- One sheet of a stator tooth; twelve teeth form the ring, 80 sheets make each 40 mm tooth. Datum: motor axis, x outward through the tooth.
- Housing bore Ø46 at room temperature must still grip the ring at 110 °C.
- Rotor Ø25.2, air gap 0.4. Ten poles with magnets 6 wide give about 0.9 T; field 250 Hz.
- Coil: fourteen turns of Ø0.87 wire round the tooth, over 0.2 mm of insulation.
- End caps have hexagonal pegs, 0.99 across corners, at x = 14 and 20. A retaining ring has one of 1.09 at x = 21.6.
- Neighbouring teeth must align radially when the ring closes.
- 9,600,000 a year.

Nearly ten million sheets a year mean stamping, one tooth a stroke, from 0.5 mm M400-50A with bonding varnish. The packs need no pressed interlocks.

The tooth is 4.2 wide. Flux from a 6 mm magnet at 0.9 T rises to 0.9 × 6 / 4.2 = 1.3 T there, short of saturation. The yoke carries about half of a tooth's flux each way; its 2.3 mm at the seam exceeds half the tooth's width. A 5.5 mm shoe gathers flux and keeps the coil from the bore.

The back lies on Ø46.08, for 0.08 mm of shrink fit. Each seam has a tongue on one side and a groove on the other, 0.5 deep, which align the teeth. Round holes of 0.9, 0.9 and 1.0 crush the pegs' corners. The back also has a shallow groove, 1.6 wide.

CAD program (build123d, mm):

```python
"""Stator lamination. Bonded by its varnish, without the interlocks that a die would press into it"""

import math
from build123d import *

teeth = 12
sheet_t = 0.5
stator_d, stator_bore, shrink_fit = 46, 26, 0.08  # half of the fit is left with the housing at 110 C
tooth_w, yoke_x, shoe_x, shoe_w, shoe_angle = 4.2, 20, 14.3, 5.5, 50
tongue_radius, tongue_w, tongue_h = 21.8, 1.4, 0.5
back_groove_w, back_groove_h, punch_r = 1.6, 0.3, 0.25
cap_peg_x, cap_peg_d = (14, 20), 0.9  # in the shoe and the yoke, where they take least from the flux
peg_radius = 21.6
peg_d = 1


def polar(radius, angle):
    return radius * math.cos(math.radians(angle)), radius * math.sin(math.radians(angle))


def outline(points, plane=Plane.XY):
    """A face through the points; a third number rounds that corner."""
    with BuildSketch() as shape:
        Polygon(*[p[:2] for p in points], align=None)
        for x, y, radius in (p for p in points if len(p) > 2):
            fillet(shape.vertices().sort_by_distance((x, y, 0))[0], radius)
    face = shape.sketch.face()
    return plane * (face if face.normal_at().Z > 0 else -face)


half_tooth = 180 / teeth
shoe_tip_x = shoe_x - (shoe_w - tooth_w) / 2 / math.tan(math.radians(shoe_angle))


def turned(point, angle):
    x, y = polar(1, angle)
    return point[0] * x - point[1] * y, point[0] * y + point[1] * x


def tooth_flank(side):
    """One side of a tooth from its shoe to the back of the yoke; the yoke has a tongue on one side and a groove on the other."""
    seam = [(yoke_x / math.cos(math.radians(half_tooth)), 0), (tongue_radius - tongue_w / 2, 0), (tongue_radius, tongue_h), (tongue_radius + tongue_w / 2, 0), ((stator_d + shrink_fit) / 2, 0)]
    return [(math.sqrt(stator_bore ** 2 - shoe_w ** 2) / 2, side * shoe_w / 2), (shoe_tip_x, side * shoe_w / 2), (shoe_x, side * tooth_w / 2, punch_r),
            (yoke_x, side * tooth_w / 2, punch_r)] + [turned(point, side * half_tooth) for point in seam]


back = (stator_d + shrink_fit) / 2
with BuildPart() as lamination:
    with BuildSketch():
        add(outline(tooth_flank(-1) + [(back + 2, 0)] + tooth_flank(1)[::-1]))
        Circle(back, mode=Mode.INTERSECT)
        Circle(stator_bore / 2, mode=Mode.SUBTRACT)
        with Locations((back, 0)):
            Rectangle(2 * back_groove_h, back_groove_w, mode=Mode.SUBTRACT)
        with Locations(*[(x, 0) for x in cap_peg_x]):
            Circle(cap_peg_d / 2, mode=Mode.SUBTRACT)
        with Locations((peg_radius, 0)):
            Circle(peg_d / 2, mode=Mode.SUBTRACT)
    extrude(amount=sheet_t)

result = lamination.part
```
